Please design the divider leg that turns inside its partner's slit head and holds the pencil sleeve. Measure from the pivot axis: x toward the point, y toward the outer edge, z = 0 at mid-thickness.

- Slit: 2.5 mm wide at z = 0, between 1.75 mm cheeks with outer faces at z = ±3, flush with yours. Closed, its floor runs from (21.8, -0.3) to (14.4, -10.8), and the cheeks end on the line (19.5, -0.3) to (11.7, 10.8). The cheeks' corner sweeps 15.9 mm from the axis.
- Pivot journal: 5.97 mm.
- An M4 locking screw at (62.3, 5.6) pulls with 420 N and reaches 5.5 mm below the face.
- A steel sleeve, 11 mm across and 10 mm long, is fixed for good along the outer edge. Its contact line is centred on (266, 4.6) and leans 6.5 degrees inward.

The point, 285 mm out, takes 30 N lengthwise and 10 N along z. It needs 45 HRC over 10 mm. We build 8,000 yearly.

Scribing drag on the tongue decides this leg. The slit allows 2.5 mm, so the root sees 10 x 269 / (12.8 x 2.5² / 6) = about 200 MPa. C45 yields at about 340 MPa. A 1.5 mm radius softens the corner where the tongue meets the shoulder. The shoulder lies 18.0 mm from the axis, so the radius starts at 16.5 mm, just outside the cheeks' 15.9 mm sweep.

The leg is blanked from 6 mm plate and milled on its edges, and the head is milled on both faces. A 0.4 mm chamfer round the tongue's end leads it into the slit. The M4 thread goes right through, so the screw finds 5.5 mm of it.

The outer edge tapers at 6.5 degrees to seat the sleeve, which I weld on. The point is hardened and ground first, over 7 mm only, to keep the hard steel about 7 mm from the weld. That misses the 10 mm asked for and costs some regrinding. The hardening must grow to 10 mm, which brings the hard steel to about 4 mm from the weld. Copper jaws must then keep the point cool while I weld, and the first welded legs must be tested for 45 HRC over the full 10 mm.

The model, in FreeCAD:

```python
"""Tongue leg."""

from math import asin, cos, radians, sin, tan
import FreeCAD as App
import Part
from FreeCAD import Vector

LENGTH, LEG_W, LEG_T, LEG_EDGE = 300, 10.5, 6, 0.3
INNER_Y = 0.3  # the inner edges stand off the pivot, so that the points meet first
OUTER_Y = INNER_Y + LEG_W
HEAD_X, HEAD_R = -4, OUTER_Y  # the head's round end
TIP_X = HEAD_X - HEAD_R + LENGTH
ROOT_X, SLANT = 19.5, 35  # the slanted edge from leg to head
ROOT_R = 3.5
CORNER_X = ROOT_X - (HEAD_R + INNER_Y) * tan(radians(SLANT))
BEVEL_X, BEVEL_L, BEVEL = 100, 25, 1.8  # stopped bevels that fade toward the point
TAPER_X, TAPER_ANGLE, TAPER_R = 212, 6.5, 200  # the outer edge curves in
THIN_X, THIN_ANGLE = 245, 2.5  # both faces fall toward the point
POINT_L, TIP_LAND = 7, 0.2
POINT_X = TIP_X - POINT_L
POINT_W = LEG_W - (POINT_X - TAPER_X) * tan(radians(TAPER_ANGLE))
POINT_T = LEG_T - 2 * (POINT_X - THIN_X) * tan(radians(THIN_ANGLE))
TONGUE_T, SHOULDER_X = 2.5, 22  # also the slit's sizes: an H9/h9 push fit, whose play closes when the pivot is riveted
SHOULDER_R, LEAD_IN = 1.5, 0.4  # radius at the tongue's root, and chamfer round its end
PIVOT_D = 6
MOUTH = 0.3
WING_R = 62.5
HOLE_ANGLE = asin((INNER_Y + LEG_W / 2) / WING_R)
HOLE = (WING_R * cos(HOLE_ANGLE), WING_R * sin(HOLE_ANGLE))  # the locking screw's place, midway across the leg
LOCK_D = 4

Z_AXIS = Vector(0, 0, 1)


def polygon_face(points):
    """A flat face with the given corners."""
    return Part.Face(Part.makePolygon(points + points[:1]))


def diamond(center, r):
    """A square face across X, standing on its corner, r from center to corner."""
    return polygon_face([center + Vector(0, y, z) for y, z in ((r, 0), (0, r), (-r, 0), (0, -r))])


def leg(head_t):
    """What both legs share: outline, point, broken edges, stopped bevels, and the pivot hole for a head head_t thick."""
    taper, fall = tan(radians(TAPER_ANGLE)), tan(radians(THIN_ANGLE))

    # the outline, with the taper running on to the tip
    head = Part.Arc(
        Vector(HEAD_X, OUTER_Y, 0), Vector(HEAD_X - HEAD_R, 0, 0), Vector(HEAD_X, -HEAD_R, 0)
    ).toShape()
    sides = Part.makePolygon([
        Vector(HEAD_X, -HEAD_R, 0),
        Vector(CORNER_X, -HEAD_R, 0),
        Vector(ROOT_X, INNER_Y, 0),
        Vector(TIP_X, INNER_Y, 0),
        Vector(TIP_X, OUTER_Y - (TIP_X - TAPER_X) * taper, 0),
        Vector(TAPER_X, OUTER_Y, 0),
        Vector(HEAD_X, OUTER_Y, 0),
    ])
    outline = Part.Wire([head] + sides.Edges)
    half = Part.Face(outline).extrude(Vector(0, 0, LEG_T / 2))
    for x, y, r in ((TAPER_X, OUTER_Y, TAPER_R), (ROOT_X, INNER_Y, ROOT_R)):
        middle = Vector(x, y, LEG_T / 4)
        half = half.makeFillet(r, [e for e in half.Edges if e.CenterOfMass.isEqual(middle, 1e-5)])
    top = max(half.Faces, key=lambda f: f.CenterOfMass.z)
    half = half.makeChamfer(LEG_EDGE, top.Edges)

    # the point, in side view and in plan
    thinning = polygon_face([
        Vector(THIN_X, 0, LEG_T / 2),
        Vector(POINT_X, 0, POINT_T / 2),
        Vector(TIP_X, 0, TIP_LAND / 2),
        Vector(TIP_X, 0, LEG_T / 2),
    ]).extrude(Vector(0, LEG_W, 0))
    side_y = INNER_Y + 2 * POINT_W - TIP_LAND
    narrowing = polygon_face([
        Vector(POINT_X - POINT_L, side_y, 0),
        Vector(TIP_X, INNER_Y + TIP_LAND, 0),
        Vector(TIP_X, side_y, 0),
    ]).extrude(Vector(0, 0, LEG_T / 2))
    half = half.cut(thinning).cut(narrowing)

    # broken edges along the falling face
    run = TIP_X - THIN_X
    for y, slope, inset in (
        (INNER_Y, 0, LEG_EDGE),
        (OUTER_Y - (THIN_X - TAPER_X) * taper, -taper, -LEG_EDGE / cos(radians(TAPER_ANGLE))),
    ):
        along = Vector(run, run * slope, -run * fall)
        start = Vector(THIN_X, y, LEG_T / 2) - along
        corner = polygon_face([
            start + Vector(0, 2 * inset, LEG_EDGE),
            start + Vector(0, -inset, -2 * LEG_EDGE),
            start + Vector(0, -inset, LEG_EDGE),
        ])
        half = half.cut(corner.extrude(along * 2))

    # stopped bevels
    for y in (INNER_Y, OUTER_Y):
        square = diamond(Vector(BEVEL_X, y, LEG_T / 2), BEVEL)
        half = half.cut(square.extrude(Vector(BEVEL_L, 0, BEVEL)))

    whole = half.fuse(half.mirror(Vector(0, 0, 0), Z_AXIS)).removeSplitter()

    pivot_r = PIVOT_D / 2
    pivot = polygon_face([
        Vector(0, 0, -LEG_T),
        Vector(pivot_r + MOUTH, 0, -LEG_T),
        Vector(pivot_r + MOUTH, 0, -head_t / 2),
        Vector(pivot_r, 0, MOUTH - head_t / 2),
        Vector(pivot_r, 0, head_t / 2 - MOUTH),
        Vector(pivot_r + MOUTH, 0, head_t / 2),
        Vector(pivot_r + MOUTH, 0, LEG_T),
        Vector(0, 0, LEG_T),
    ]).revolve(Vector(0, 0, 0), Z_AXIS, 360)
    return whole.cut(pivot)


result = leg(TONGUE_T)

# cuts across the tongue's shoulder
for z in (TONGUE_T / 2, -TONGUE_T / 2 - LEG_T):
    shoulder = Part.makeBox(4 * LEG_W, 6 * LEG_W, LEG_T, Vector(-4 * LEG_W, -3 * LEG_W, z))
    across = [e for e in shoulder.Edges if abs(e.tangentAt(e.FirstParameter).y) > 0.99]
    shoulder = shoulder.makeFillet(SHOULDER_R, across)
    shoulder = shoulder.rotated(Vector(0, 0, 0), Z_AXIS, SLANT).translated(Vector(SHOULDER_X, 0, 0))
    result = result.cut(shoulder)

for z in (TONGUE_T / 2, -TONGUE_T / 2):
    lead_in = diamond(Vector(HEAD_X, HEAD_R, z), LEAD_IN).revolve(Vector(HEAD_X, 0, 0), Z_AXIS, 180)
    result = result.cut(lead_in)

result = result.cut(Part.makeCylinder(LOCK_D / 2, 2 * LEG_T, Vector(*HOLE, -LEG_T)))  # tapped M4

Part.show(result)
```
